- The fixed half of a padlock point on the roof of a switch box. A padlock through it and a turning flag holds the switch OFF.
- Datums: the flag's axis and the roof's upper face. Distances run outward along the line from the axis through the ear.
- Flag at OFF: an upright plate with its outer face 24.5 mm out. Its 10 mm hole is 18 above the roof and 5 mm clockwise of the line, seen from above. As it turns, its corners sweep a radius of 29 mm.
- Shackles up to 8 mm.
- Roof: 1.5 mm steel, which may be pierced.
- A screw head, 9 mm in diameter, is centred 68.6 mm out and 10.3 clockwise.
- Load: someone forcing the locked handle pushes the shackle clockwise with up to 640 N.
- It must not come off with tools from outside. Indoors, dry.
- One per box, 1,000 boxes a year.

The load is sideways and 18 mm above a thin roof, so the foot matters more than the upright.

- **Foot:** it reaches 16 mm from the hole's centre line on the clockwise side, toward which a forced flag pushes, and 9 mm on the other. The ear would tip over that far edge. Two of the rivets are 19 mm from it and take 640 x 18 / (2 x 19) = 300 N each. A third rivet, out of line with them, helps against twisting.
- **Fixing:** three 4 mm rivets, which no screwdriver undoes.
- **Upright:** 18 mm wide and 27 high, with its near face 30.5 mm from the flag's axis. The flag's corners pass it by 1.5 mm. Around the 10 mm hole, 4 mm of metal remains at the sides and top.
- **Material:** 3 mm S355, laser-cut, bent once and zinc plated. At the foot of the upright the push gives 640 x 15 / 162 = 59 MPa.
- The foot ends about 4.5 mm short of the screw head.

CAD program (build123d, mm):

```python
"""Lock ear. The origin is on the roof's upper face, 32 mm out from the flag's axis and 5 mm clockwise of the line; x runs outward and z up."""

from build123d import *

LEVER = 3
LOCK_W = 18
EAR_TOP = 25.5
SHACKLE = 10
SHACKLE_AT = (-5, 18)
EAR_FOOT, EAR_RIVETS = (22, 25), [(13, 3), (21, 3), (13, -10)]


def bent(plane, path, t, width, radii=None):
    """A strip along its middle line, centred on the plane. The inside radius is one thickness unless given."""
    with BuildPart() as strip:
        with BuildSketch(plane):
            with BuildLine():
                FilletPolyline(path, radius=[r + t / 2 for r in radii or [t] * (len(path) - 2)])
            trace(line_width=t)
        extrude(amount=width / 2, both=True)
    return strip.part


def holes(plane, d, points, reach=4):
    """Pierces the piece being built, within reach of the plane."""
    with Locations(plane), Locations(*points):
        Cylinder(d / 2, 2 * reach, mode=Mode.SUBTRACT)


with BuildPart() as part:
    add(bent(Plane.XZ, [(EAR_FOOT[0], LEVER / 2), (0, LEVER / 2), (0, EAR_TOP + 1.5)], LEVER, LOCK_W))
    with Locations((5.5, LOCK_W / 2)):
        Box(*EAR_FOOT, LEVER, align=(Align.MIN, Align.MAX, Align.MIN))
    fillet(part.edges().filter_by(Axis.Z).group_by(Axis.X)[-1], 3)
    fillet(part.edges().filter_by(Axis.X).group_by(Axis.Z)[-1], 3)
    holes(Plane.YZ, SHACKLE, [(0, SHACKLE_AT[1])])
    holes(Plane.XY, 4.2, EAR_RIVETS)

result = part.part
```
